- Holds a motor and a reducer on one axis, above a seat that slopes at 45 degrees. Datum: the axis, at the reducer's mounting face; x toward the workpiece, y up the slope.
- Seat: 212 below the axis, 160 wide; M20 threads at x −9 and 69, y ±222; 12 mm dowels at x 30, y ±222.
- Reducer: fixed part 220 across, twelve M12 on a 186 circle. Its case turns, 258 across from x = 10 and 295 from x = 52.
- Motor: flange 174 square at x = −30, pilot 114.3, four M12 on 200. Its pinion goes through to the reducer; a seal 72 across keeps the grease in.
- Old grease must be pushed out here as new goes in from the workpiece's side, and the axis's zero set with an 8 mm pin at radius 135.
- Loads: 7.4 kN from the workpiece, 6,850 N m peak torque. 200 a year.

Two round seats, a long foot and ribs between them would mean many welded pieces. At 200 a year a pattern pays, so it is sand-cast in ductile iron, which takes shocks better than grey iron.

The upright is a ring of radius 147 mm, 52 thick at the foot and 41 at the top, where it is flattened at 128. The reducer sits in a 220 recess, 6.6 deep toward the foot and 2.8 toward the top, the motor in a 178 square pocket; 30 mm of iron stays between them. Twelve M12 grip the reducer: 6,850 / (12 × 0.093) = 6.1 kN each.

The foot is 143 × 510 × 24 mm. Ribs rise from it under the reducer, hollowed to clear the turning case by 6. The sides lean by 1 degree, so that it draws from its foot.

A 9 mm way leads grease from the bore to a plug at the rim. The plug lies 55 degrees above the level, so the grease has to be pressed out; it won't run. The pin's hole is reamed through the ring. Two M10 threads on top take lifting eyes.

CAD program (CadQuery, mm):

```python
"""Head bracket."""

from math import acos, atan2, cos, degrees, hypot, radians, sin, sqrt, tan
import cadquery as cq

MASTER_PIN = 8
SMALL_FILLET = 3
DRAFT = 1.5
MOTOR_PILOT = 114.3
MOTOR_BOLT_R = 100
SHAFT_SEAL = (55, 72, 8)
HEAD_PAD_N = -212
FACEPLATE_D = 295
BRACKET_R, BRACKET_FLAT, BRACKET_TOE, BRACKET_SIDES = 147, 128, 200, (-44, 8)
BRACKET_FOOT_X, BRACKET_FOOT_L, BRACKET_FOOT_T, BRACKET_FOOT_CLIP = (-50, 93), 510, 24, 16
BRACKET_BOLT_X, BRACKET_BOLT_Y, BRACKET_RIBS, BRACKET_RIB_T = (-9, 69), 222, (37, 80), 16
FOOT_NOTCH, RIB_TOE, WEB_HOLES = (66, 5), (24, 24, 5), ((98, -94), (149, -88))
SADDLE_Y, SADDLE_N, CRADLE_GAP = 128, -100, 6
MOTOR_SEAT, MOTOR_POCKET, POCKET_R = -30, 178, 21
CARRIER_D = 220
CARRIER_BORE = 64
STATION_BOLT_R = 93
CASE_D = 258
CASE_FLANGE = (52, 76)
FACEPLATE_BOLT_R = 135
OUTLET_X = -7
OUTLET_ANGLE = 10
OUTLET_D = 9
PITCH = {3: 0.5, 4: 0.7, 5: 0.8, 6: 1, 8: 1.25, 10: 1.5, 12: 1.75, 16: 2, 20: 2.5}
CLEAR = {3: 3.4, 4: 4.5, 5: 5.5, 6: 6.6, 8: 9, 10: 11, 12: 13.5, 16: 17.5, 20: 22}


def polar(r, angle):
    return (r * cos(radians(angle)), r * sin(radians(angle)))


def circle_of(r, count, start=0):
    return [polar(r, start + 360 * k / count) for k in range(count)]


def clipped(width, height, along):
    """A rectangle with its corners clipped."""
    x, y = width / 2, height / 2
    return [(x, y - along), (x - along, y), (along - x, y), (-x, y - along), (-x, along - y), (along - x, -y), (x - along, -y), (x, along - y)]


def rounded(width, height, radius, spots=((0, 0),)):
    """Rectangles with their corners rounded."""
    return cq.Sketch().push(list(spots)).rect(width, height).reset().vertices().fillet(radius).reset()


def level(z):
    return cq.Plane(origin=(0, 0, z), xDir=(1, 0, 0), normal=(0, 0, 1))


def facing_x(x, way=1):
    return cq.Plane(origin=(x, 0, 0), xDir=(0, 1, 0), normal=(way, 0, 0))


class Holes:
    def __init__(self, kind, face, spots, d, depth, through=False, head=None, pitch=None):
        self.kind, self.face, self.spots = kind, face, list(spots)
        self.d, self.depth, self.through = d, depth, through
        self.head, self.pitch = head, pitch


def plain(face, spots, d, depth, head=None):
    """Through holes; head is a counterbore (diameter, depth)."""
    return Holes("plain", face, spots, d, depth, through=True, head=head)


def drilled(face, spots, d, depth):
    return Holes("plain", face, spots, d, depth)


def tapped(face, spots, d, depth, through=False, pitch=None):
    return Holes("tap", face, spots, d, depth, through=through, pitch=pitch or PITCH[d])


def reamed(face, spots, d, depth):
    return Holes("ream", face, spots, d, depth, through=True)


def pilot_of(holes):
    """Diameter and full depth of the drill that opens a hole."""
    if holes.kind == "tap":
        return round(holes.d - holes.pitch + 0.01, 1), holes.depth + 2.5 * holes.pitch
    return holes.d, holes.depth


def drill(part, *patterns):
    """Takes patterns of holes out of a part."""
    for holes in patterns:
        r, (pilot, deep) = holes.d / 2, pilot_of(holes)
        form = [(0, 0), (r, 0), (r, -holes.depth)]
        if holes.head:
            wide, sunk = holes.head
            form[1:2] = [(wide / 2, 0), (wide / 2, -sunk), (r, -sunk)]
        if holes.through:
            form.append((0, -holes.depth))
        else:
            if holes.kind == "tap":
                form += [(pilot / 2, -holes.depth), (pilot / 2, -deep)]
            form.append((0, -deep - 0.3 * pilot))
        cutter = turned(form)
        seats = [cq.Location(holes.face) * cq.Location((x, y, 0)) for x, y in holes.spots]
        part = part.cut(cq.Compound.makeCompound([cutter.moved(seat) for seat in seats]))
    return part


def turned(profile):
    return cq.Workplane("XZ").polyline(profile).close().revolve(360, (0, 0), (0, 1)).val()


def inside_corners(solid):
    """The sharp hollow edges of a casting."""
    sides = [(face, face.Edges()) for face in solid.Faces()]
    corners = []
    for edge in solid.Edges():
        middle = edge.positionAt(0.5)
        normals = [face.normalAt(middle).normalized() for face, edges in sides if any(edge.isSame(e) for e in edges)]
        if len(normals) > 1:
            a, b = normals[0], normals[-1]
            if a.dot(b) < 0.98 and solid.isInside(middle + (a - b).normalized() * 0.3):
                corners.append(edge)
    return corners


MOTOR_BOLTS = circle_of(MOTOR_BOLT_R, 4, 45)


def motor_bore(bores):
    """The stepped bores behind a motor's flange, with their lead-ins."""
    profile, start = [(0, 0)], 0
    for d, depth in bores:
        profile += [(d / 2 + 0.5, -start), (d / 2, -start - 0.5), (d / 2, -depth)]
        start = depth
    return turned(profile + [(0, -start)])


BRACKET_BOLTS = [(x, y) for x in BRACKET_BOLT_X for y in (-BRACKET_BOLT_Y, BRACKET_BOLT_Y)]
BRACKET_DOWELS = [(sum(BRACKET_BOLT_X) / 2, y) for y in (-BRACKET_BOLT_Y, BRACKET_BOLT_Y)]
BRACKET_FOOT_TOP = HEAD_PAD_N + BRACKET_FOOT_T
STATION_BOLTS = [polar(STATION_BOLT_R, 90 * k + a) for k in range(4) for a in (-20, 0, 20)]
BRACKET_BORE = [(MOTOR_PILOT, 5), (SHAFT_SEAL[1], 18), (CARRIER_BORE, -MOTOR_SEAT)]  # diameter, depth
STATION_MASTER = [polar(FACEPLATE_BOLT_R, 22.5)]
OUTLET_FACE = cq.Plane(
    origin=(OUTLET_X, *polar(BRACKET_R + 1, OUTLET_ANGLE)),
    xDir=(1, 0, 0),
    normal=(0, *polar(1, OUTLET_ANGLE)),
)
BRACKET_HOLES = {
    "foot": plain(level(BRACKET_FOOT_TOP), BRACKET_BOLTS, CLEAR[20], BRACKET_FOOT_T, head=(40, 2)),
    "dowels": reamed(level(BRACKET_FOOT_TOP), BRACKET_DOWELS, 12, BRACKET_FOOT_T),
    "carrier": plain(facing_x(BRACKET_SIDES[0], -1), STATION_BOLTS, CLEAR[12], -BRACKET_SIDES[0], head=(20, 28)),
    "motor": tapped(facing_x(MOTOR_SEAT, -1), MOTOR_BOLTS, 12, -MOTOR_SEAT, True),
    "clamps": drilled(facing_x(0), MOTOR_BOLTS, 14, 5),  # room for the heads of the screws that hold it for machining
    "mastering": reamed(facing_x(BRACKET_SIDES[1]), STATION_MASTER, MASTER_PIN, BRACKET_SIDES[1] - BRACKET_SIDES[0]),
    "outlet": tapped(OUTLET_FACE, [(0, 0)], 10, 13, pitch=1),
    "grease way": plain(OUTLET_FACE, [(0, 0)], OUTLET_D, BRACKET_R + 1.5 - CARRIER_BORE / 2),
    "cable clips": tapped(facing_x(BRACKET_SIDES[0], -1), [(way * y, -z) for y, z in WEB_HOLES for way in (-1, 1)], 6, 14),
    "lifting": tapped(level(BRACKET_FLAT), [(sum(BRACKET_SIDES) / 2, y) for y in (-58, 58)], 10, 16)}


def bracket_casting():
    """The ring bracket as cast; it draws from its foot."""
    foot, top = BRACKET_FOOT_TOP, BRACKET_FLAT
    lean = (top - foot) * tan(radians(1))
    touch = polar(BRACKET_R, degrees(atan2(foot, BRACKET_TOE) + acos(BRACKET_R / hypot(foot, BRACKET_TOE))))
    shoulder = (sqrt(BRACKET_R**2 - top**2), top)

    cross_ribs = (
        cq.Workplane(level(foot))
        .pushPoints([(BRACKET_RIBS[1] / 2, y) for y in (8 - SADDLE_Y, SADDLE_Y - 8)])
        .rect(BRACKET_RIBS[1], BRACKET_RIB_T + 4)
        .extrude(SADDLE_N - foot, taper=1.2)
    )
    saddle = (
        cq.Workplane("YZ")
        .polyline([(BRACKET_TOE, foot), (SADDLE_Y, SADDLE_N), (-SADDLE_Y, SADDLE_N), (-BRACKET_TOE, foot)])
        .close()
        .extrude(100, both=True)
    )
    ribs = (
        cq.Workplane(level(foot))
        .pushPoints([(x, 0) for x in BRACKET_RIBS])
        .rect(BRACKET_RIB_T, 2 * BRACKET_TOE)
        .extrude(SADDLE_N - foot, taper=1.2)
        .union(cross_ribs)
        .intersect(saddle)
    )
    for start, d in ((-10, CASE_D), (CASE_FLANGE[0] - 4, FACEPLATE_D)):
        ribs = ribs.cut(cq.Workplane(facing_x(start)).circle(d / 2 + CRADLE_GAP).extrude(110))

    outer, inner = BRACKET_SIDES
    web = (
        cq.Workplane("XZ")
        .polyline([(outer, foot), (inner, foot), (inner - lean, top), (outer + lean, top)])
        .close()
        .extrude(BRACKET_TOE, both=True)
    )
    sole = (
        cq.Workplane("XY", origin=(sum(BRACKET_FOOT_X) / 2, 0, HEAD_PAD_N))
        .polyline(clipped(BRACKET_FOOT_X[1] - BRACKET_FOOT_X[0], BRACKET_FOOT_L, BRACKET_FOOT_CLIP))
        .close()
        .extrude(BRACKET_FOOT_T, taper=DRAFT)
    )
    part = (
        cq.Workplane("YZ")
        .moveTo(0, foot)
        .lineTo(BRACKET_TOE, foot)
        .lineTo(*touch)
        .tangentArcPoint(shoulder, relative=False)
        .lineTo(0, top)
        .mirrorY()
        .extrude(60, both=True)
        .intersect(web)
        .union(ribs)
        .union(sole)
    )
    part = part.newObject(inside_corners(part.solids().val())).fillet(SMALL_FILLET)

    # a pad at each toe of the middle rib, and a notch in the foot's upper end
    toes = [(sum(BRACKET_BOLT_X) / 2 + 3, y) for y in (-BRACKET_TOE, BRACKET_TOE)]
    pads = cq.Workplane(level(foot)).placeSketch(rounded(*RIB_TOE[:2], 4, toes)).extrude(RIB_TOE[2], taper=10)
    notch_at = (sum(BRACKET_BOLT_X) / 2, BRACKET_FOOT_L / 2 + FOOT_NOTCH[1])
    notch = (
        cq.Workplane(level(HEAD_PAD_N))
        .placeSketch(rounded(FOOT_NOTCH[0], 4 * FOOT_NOTCH[1], 6, [notch_at]))
        .extrude(BRACKET_FOOT_T, taper=-DRAFT)
    )
    return part.union(pads).cut(notch)


def make_head_bracket():
    seat = facing_x(MOTOR_SEAT, -1)
    part = (
        bracket_casting()
        .cut(cq.Workplane(facing_x(0)).circle(CARRIER_D / 2).extrude(BRACKET_SIDES[1]))
        .cut(cq.Workplane(seat).placeSketch(rounded(MOTOR_POCKET, MOTOR_POCKET, POCKET_R)).extrude(20))
        .cut(motor_bore(BRACKET_BORE).moved(cq.Location(seat)))
    )
    return drill(part, *BRACKET_HOLES.values())


result = make_head_bracket()
```
